600 exhaust valves a year are needed for a diesel engine at 1,500 rpm. From the valve's lower face as datum, the seat ring begins 1.5 mm up at 36 mm across and narrows to 30.2 over 3 mm, at a slope one degree steeper than 45. The guide runs from 49 to 99 mm; its bore is 8.00 mm and closes by 0.02 when it is pressed in. Split collets grip between 123 and 127 mm with a bore of 6, and the rocker presses on the tip at 134 mm. The valve lifts 10.6 mm against a spring of 200 to 380 N, in hot exhaust gas.

Heat and wear decide this part, not load: in the collet groove, its thinnest section, 380 N on 28 mm² is only 13 MPa. I take stainless 440C. Its chromium resists scaling, and it can be hardened for the tip and the seat; here it is tempered to 42 HRC. The valve is a body of revolution and is turned.

The head is 36 mm across with a straight margin of 1.5 mm, so that the hot rim isn't a sharp edge. Its face lies at exactly 45°. As the seat is a degree steeper, the two meet first at the outer rim, on a narrow line that seals well.

Behind the face the head runs into the stem with a radius of 8, which guides the gas and avoids a notch. The stem is 7.93 mm, which leaves 0.05 mm of play in the fitted guide.

The model, in OpenSCAD:

```openscad
// Exhaust valve.

$fn = 96;

EXHAUST_D = 36;
VALVE_L = 134;
STEM_D = 8;
COLLET_GROOVE = [123, 127];
STEM_PLAY = 0.07;  // on the diameter, before the guide is pressed in
TULIP_Z = 9;       // where the tulip's cone would meet the stem
TULIP_R = 8;
eps = 0.01;

// Face, margin, seat at 45 degrees, tulip and stem.
module valve_section(d) {
    r = (STEM_D - STEM_PLAY) / 2;
    seat = [d / 2 - 3, 4.5];
    slope = atan2(TULIP_Z - seat[1], seat[0] - r);
    centre = [r + TULIP_R, TULIP_Z + TULIP_R / tan((90 + slope) / 2)];
    steps = 24;

    polygon(concat(
        [[0, 0], [d / 2, 0], [d / 2, 1.5], seat],
        [for (i = [0 : steps])
            let (a = 180 + (90 - slope) * (1 - i / steps))
            centre + TULIP_R * [cos(a), sin(a)]],
        [[r, VALVE_L], [0, VALVE_L]]
    ));
}

module collet_groove() {
    height = COLLET_GROOVE[1] - COLLET_GROOVE[0];
    translate([0, 0, COLLET_GROOVE[0]])
        difference() {
            cylinder(d = STEM_D, h = height);
            translate([0, 0, -eps])
                cylinder(d = STEM_D - 2, h = height + 2 * eps);
        }
}

module valve(d) {
    difference() {
        rotate_extrude() valve_section(d);
        collet_groove();
    }
}

valve(EXHAUST_D);
```
